A battery slides into an outdoor robot through an opening in a flat wall, and its tail stands out. A cap goes over the tail and is taken off at every battery change. Rain and dust must not get in between cap and wall.

- Cap's rim: 103 × 52 mm outside, 5 mm corner radius. Inside it is open, 75.2 × 47.2 mm. Four pockets, each 9.5 × 18 mm, hollow out its sides; they leave a wall of 2.4 mm outside, one of 2 mm toward the battery, and an 8 mm web at each screw.
- Wall opening: 75.2 × 47.2 mm, centred on the cap.
- Battery: 74 × 46 mm, passing through the middle.
- Two bosses, 8 mm diameter, stand 3.5 mm off the wall at 45 mm to each side of the centre. The cap is screwed down onto them by hand, so 3.5 mm is the closed gap.

60 a year; the seal stays on the cap.

With hand screws the closing force is small, so the seal has to be soft: closed-cell foam, which also keeps water out of itself. At 5 mm thick it is pressed to 3.5 mm, a squeeze of 30%. The bosses set that gap, so over-tightening can't crush it.

Outside it follows the cap's rim. The inner cut-out is 74.6 × 46.6 mm, which clears a centred battery by 0.3 mm all round. The wall opening lets the battery stand 0.6 mm off centre; then it brushes the foam, which gives way. Above and below, the band is only 2.7 mm wide, and only 2.4 mm of that is pressed: the rest hangs over the opening. At the sides there is 14 mm of foam, enough for two 8 mm holes where the bosses pass through, but beside the cap's pockets only the walls of 2.4 mm and 2 mm press on it. So it must be glued flush with the rim's outer edge: a shift of 0.5 mm takes a fifth of the 2.4 mm.

It is a flat shape of one thickness, so it is cut from sheet and glued to the cap's rim.

CAD program (CadQuery, mm):

```python
"""Door seal. On the door's rim, round the pack."""

import cadquery as cq

DOOR_SIZE = (103, 52)
DOOR_SCREW_X = 45
DOOR_BOSS_D = 8
DOOR_PAD_T = 5
DOOR_R = 5
BATTERY_HALF = 37
BATTERY_Z = (64, 110)
BATTERY_PLAY = 0.6


def both(x, y):
    return [(x, y), (-x, y)]


opening = (
    cq.Workplane("XY")
    .rect(2 * BATTERY_HALF + BATTERY_PLAY, BATTERY_Z[1] - BATTERY_Z[0] + BATTERY_PLAY)
    .extrude(DOOR_PAD_T)
    .edges("|Z")
    .fillet(3)
)

seal = (
    cq.Workplane("XY")
    .rect(*DOOR_SIZE)
    .extrude(DOOR_PAD_T)
    .edges("|Z")
    .fillet(DOOR_R)
    .cut(opening)
    .faces(">Z")
    .workplane(origin=(0, 0, 0))
    .pushPoints(both(DOOR_SCREW_X, 0))
    .hole(DOOR_BOSS_D)
)

result = seal
```
